- Rear door of a small robot. It keeps the battery in and covers its plugs; crews open it without tools, and it must not go on upside down.
- Datum: seen from behind, x right from the centre, y up from the ground, z outward from the rear wall's outer face (mm).
- Wall: 2 thick. Hatch 44 wide, y = 55.6 to 73, its top edge bevelled inside by 1.6 at 45 degrees over the middle 18.6 of its width.
- Battery bay mouth: 38 wide about x = -3, y = 33 to 54. The pack's end lies at z = -6 to -3, depending on the pack.
- Two foam pads, 12 x 9 x 8, press on it at x = -15.5 and 9.5, y = 39.
- Leads up to 1.8 thick leave the pack's end and turn up into the hatch. The thinner balance leads turn aside to their plug, in a pocket at x = 17.6 to 23.2, y = 41 to 54.
- M3 thread at x = 0, y = 23. The roof lid's flange starts at y = 75.2.
- Cooling air enters here. The door may stand out 20.
- Pack's push on a slope: 0.35 N. Ten a year.

The leads have to turn between pack and door, so the door is a shallow box: 5 mm deep, with 1.6 mm walls and 3.4 mm of room inside. A flat plate would pinch them.

An 18 mm wide hook at the top reaches through the hatch and catches behind its bevelled edge. An ear at the bottom takes an M3 thumb screw. With the hook above and the ear below, the door fits only one way. A recess behind the ear holds a small washer that keeps the screw from falling out.

Two raised lands bring the foam pads to 1 mm from the wall plane. The 8 mm foam is then squeezed by 1 mm on the shortest pack and 4 mm on the longest.

Twelve slots let air in. I print the door in PETG on its outer face, which comes out smooth. Only the ear, 2.5 mm above the bed, needs support.

The model, in CadQuery:

```python
"""Battery door. Covers battery and plugs, and goes on one way only. x toward the robot's right, y up from the floor, z outward."""

import cadquery as cq

SIDES = (1, -1)  # right, left
PLAY = 0.3
M3_CLEAR = 3.4
BODY_L, WALL = 87, 2
BAY_X = 3
BAY_Y = 11.7
PACK_L = 70
PAD_W, PAD_H, PAD_T, PAD_SQUEEZE, PAD_PITCH, PAD_Z, FOAM_R = 12, 9, 8, 2, 25, 39, 1
RIBBON_T = 0.3
PACK_Y0 = BAY_Y + RIBBON_T
PACK_Y1 = PACK_Y0 + PACK_L
HATCH_Z = 73
VENT_W, VENT_PITCH = 2, 3.6
DOOR_VENT_X, DOOR_VENT_L, DOOR_VENTS, DOOR_VENT_ROWS = 11, 14, 3, (50, 65)
DOOR_W, DOOR_Z0, DOOR_Z1, DOOR_DEEP, DOOR_WALL, DOOR_R, DOOR_EDGE = 50, 31, 74.8, 5, 1.6, 2, 0.6
DOOR_SCREW_Z, DOOR_EAR, DOOR_SEAT, HOOK_W, HOOK_T, HOOK_LAP, HOOK_TIP, HOOK_PLAY = 23, 10, 2.5, 18, 2, 1.6, 0.8, 0.2
RETAINER_D = 6
RETAINER_T = 0.5
DOOR_FLOOR, PAD_Y = BODY_L + DOOR_DEEP - DOOR_WALL, PACK_Y1 - PAD_SQUEEZE + PAD_T

floor, hook_y = DOOR_DEEP - DOOR_WALL, HATCH_Z - HOOK_PLAY
door_h, door_mid = DOOR_Z1 - DOOR_Z0, (DOOR_Z0 + DOOR_Z1) / 2

part = (
    cq.Workplane("XY", origin=(0, door_mid, 0))
    .rect(DOOR_W, door_h)
    .extrude(DOOR_DEEP)
    .edges("|Z")
    .fillet(DOOR_R)
    .faces(">Z")
    .edges()
    .chamfer(DOOR_EDGE)
)

# room for the leads
room = (
    cq.Workplane("XY", origin=(0, door_mid, 0))
    .rect(DOOR_W - 2 * DOOR_WALL, door_h - 2 * DOOR_WALL)
    .extrude(floor)
)

vents = (
    cq.Workplane("XY")
    .pushPoints([
        (side * DOOR_VENT_X, z + (i - (DOOR_VENTS - 1) / 2) * VENT_PITCH)
        for side in SIDES
        for z in DOOR_VENT_ROWS
        for i in range(DOOR_VENTS)
    ])
    .slot2D(DOOR_VENT_L, VENT_W)
    .extrude(DOOR_DEEP)
)

# lands for the pads
lands = (
    cq.Workplane("XY", origin=(0, 0, floor))
    .pushPoints([(side * PAD_PITCH / 2 - BAY_X, PAD_Z) for side in SIDES])
    .rect(PAD_W, PAD_H)
    .extrude(PAD_Y - DOOR_FLOOR)
    .edges("|Z")
    .fillet(FOAM_R)
)

hook = (
    cq.Workplane("YZ")
    .polyline([
        (DOOR_Z1 - DOOR_WALL, floor),
        (hook_y - HOOK_T, floor),
        (hook_y - HOOK_T, -WALL - HOOK_TIP),
        (hook_y + HOOK_LAP, -WALL - HOOK_TIP),
        (hook_y + HOOK_LAP, -WALL),
        (hook_y, HOOK_LAP - WALL),
        (hook_y, 0),
        (DOOR_Z1 - DOOR_WALL, 0),
    ])
    .close()
    .extrude(HOOK_W / 2, both=True)
)

# ear; its recess holds the ring that keeps the screw captive
ear = (
    cq.Workplane("XY")
    .moveTo(-DOOR_EAR / 2, DOOR_Z0)
    .lineTo(-DOOR_EAR / 2, DOOR_SCREW_Z)
    .threePointArc((0, DOOR_SCREW_Z - DOOR_EAR / 2), (DOOR_EAR / 2, DOOR_SCREW_Z))
    .lineTo(DOOR_EAR / 2, DOOR_Z0)
    .close()
    .extrude(DOOR_SEAT)
    .faces("<Z")
    .workplane(origin=(0, DOOR_SCREW_Z, 0))
    .cboreHole(M3_CLEAR, RETAINER_D + 2 * PLAY, RETAINER_T + PLAY, DOOR_SEAT)
)

result = part.cut(room).cut(vents).union(lands).union(hook).union(ear)
```
